- Housing of a sampler's operating terminal, used with wet gloves on a lab bench. 500 a year.
- Datum: middle of the front face, y upward.
- Front: a keypad foil 94 x 168 mm is stuck on flat, and its tail, 16 wide, goes inside at y = -76. The display shows 65 x 65, centred at y = 37.5; its module is 75 x 75 x 5. A rotary encoder sits at y = -48; its M7 bush is 5.2 long, from the inside, and takes a nut 2 thick.
- Inside: a circuit board 95.6 x 60 x 1.6, centred at y = 10, with its back 18.5 behind the face. It must come out for service.
- Back: a holder with four M3 screws at x = ±26, y = 2 and -52; a cord grommet for a hole of 8 in a wall of 3, at y = -72.
- Separate plates close both sides, with two M3 screws each at y = ±83, 11 behind the face.

Everything that must slide in, the board above all, can enter from the side. That suits an aluminium extrusion, sawn to 96 so that the board fits with 0.4 to spare. At 500 a year a die is easier to pay off than a mould for a housing this size.

The section is 177 x 24. The foil needs 168 of flat face; corners of radius 4 and a margin of 0.5 make up the rest. Two grooved ribs hold the board's long edges, and two open ports take the side plates' screws, so neither needs fittings of its own.

The face is 2.2 thick, which leaves 3 of the encoder's bush for its 2 thick nut. The back is 3 thick, as the grommet asks, and gives the holder's M3 screws six turns of thread.

After sawing, the mill opens the display window, the slot for the keypad's tail and the encoder's hole of 7.2. The holes in the back are drilled in a jig, and the holder's four are tapped M3. The ports in the ends leave the die at core size, 2.5, and are only tapped.

The model, in CadQuery:

```python
"""Terminal body."""

import cadquery as cq

SIDES = (-1, 1)
PITCH = {3: 0.5}


def span(half, centre=0):
    return centre - half, centre + half


BOARD_T = 1.6
TERMINAL_W = 102
TERMINAL_L = 177
TERMINAL_T = 24
TERMINAL_R = 4
TERMINAL_FACE = 2.2
TERMINAL_BACK = 3
SIDE_CAP_T = 3
TERMINAL_HALF = TERMINAL_W / 2 - SIDE_CAP_T
TERMINAL_PORTS = [(y, -11) for y in span(83)]
SIDE_CAP_TAP = 12 - SIDE_CAP_T + 1.6 * PITCH[3]
DISPLAY_SIDE = 65
DISPLAY_Y = 37.5
KNOB_Y = -48
ENCODER_BUSH = 7
TERMINAL_BOARD_SIZE, TERMINAL_BOARD_Y, TERMINAL_BOARD_Z = (2 * TERMINAL_HALF - 0.4, 60), 10, -18.5
TAIL_SLOT, CORD_HOLE, GROMMET_D = (0, -76), (0, -72), 8
CRADLE_Y = (-58, 8)
CRADLE_POINTS = [(x, y) for x in span(26) for y in (CRADLE_Y[0] + 6, CRADLE_Y[1] - 6)]


def section():
    """Sketch coordinates are (y, z); the section runs the whole width."""
    return cq.Workplane("YZ", origin=(-TERMINAL_HALF, 0, 0))


def bar(a, b):
    return (
        section()
        .center(sum(a) / 2, sum(b) / 2)
        .rect(abs(a[1] - a[0]), abs(b[1] - b[0]))
        .extrude(2 * TERMINAL_HALF)
    )


floor = TERMINAL_BACK - TERMINAL_T
edges = span(TERMINAL_BOARD_SIZE[1] / 2, TERMINAL_BOARD_Y)

body = bar(span(TERMINAL_L / 2), (-TERMINAL_T, 0)).edges("|X").fillet(TERMINAL_R)
body = body.cut(
    bar(span(TERMINAL_L / 2 - TERMINAL_FACE), (floor, -TERMINAL_FACE)).edges("|X").fillet(2)
)

# Open screw ports of an extrusion, at the core size of their thread
boss, core = 3.7, 3 - PITCH[3]
body = body.union(section().pushPoints(TERMINAL_PORTS).circle(boss).extrude(2 * TERMINAL_HALF))
body = body.cut(section().pushPoints(TERMINAL_PORTS).circle(core / 2).extrude(2 * TERMINAL_HALF))
for s, (y, z) in zip(SIDES, TERMINAL_PORTS):
    body = body.cut(bar((y, y - s * (boss + 1.2)), span(core / 4, z)))

# the board slides in between two grooved ribs
for s, y in zip(SIDES, edges):
    body = body.union(bar((y - s * 1.5, y + s * 2.4), (floor, TERMINAL_BOARD_Z + BOARD_T + 2.2)))
body = body.cut(
    bar((edges[0] - 0.2, edges[1] + 0.2), (TERMINAL_BOARD_Z, TERMINAL_BOARD_Z + BOARD_T + 0.2))
)

display_opening = (
    cq.Workplane("XY")
    .center(0, DISPLAY_Y)
    .rect(DISPLAY_SIDE, DISPLAY_SIDE)
    .extrude(-TERMINAL_FACE)
    .edges("|Z")
    .fillet(2)
)
tail_slot = (  # for the keypad's tail
    cq.Workplane("XY").center(*TAIL_SLOT).slot2D(16 + 4.2, 4.2).extrude(-TERMINAL_FACE)
)
knob_hole = (
    cq.Workplane("XY").center(0, KNOB_Y).circle((ENCODER_BUSH + 0.2) / 2).extrude(-TERMINAL_FACE)
)
body = body.cut(display_opening).cut(tail_slot).cut(knob_hole)

back = cq.Workplane("XY", origin=(0, 0, -TERMINAL_T))
cord_hole = back.pushPoints([CORD_HOLE]).circle(GROMMET_D / 2).extrude(TERMINAL_BACK)
cradle_holes = back.pushPoints(CRADLE_POINTS).circle(3 / 2).extrude(TERMINAL_BACK)
body = body.cut(cord_hole).cut(cradle_holes)

for s in SIDES:
    body = body.cut(
        cq.Workplane("YZ", origin=(s * TERMINAL_HALF, 0, 0))
        .pushPoints(TERMINAL_PORTS)
        .circle(3 / 2)
        .extrude(-s * SIDE_CAP_TAP)
    )

result = body
```
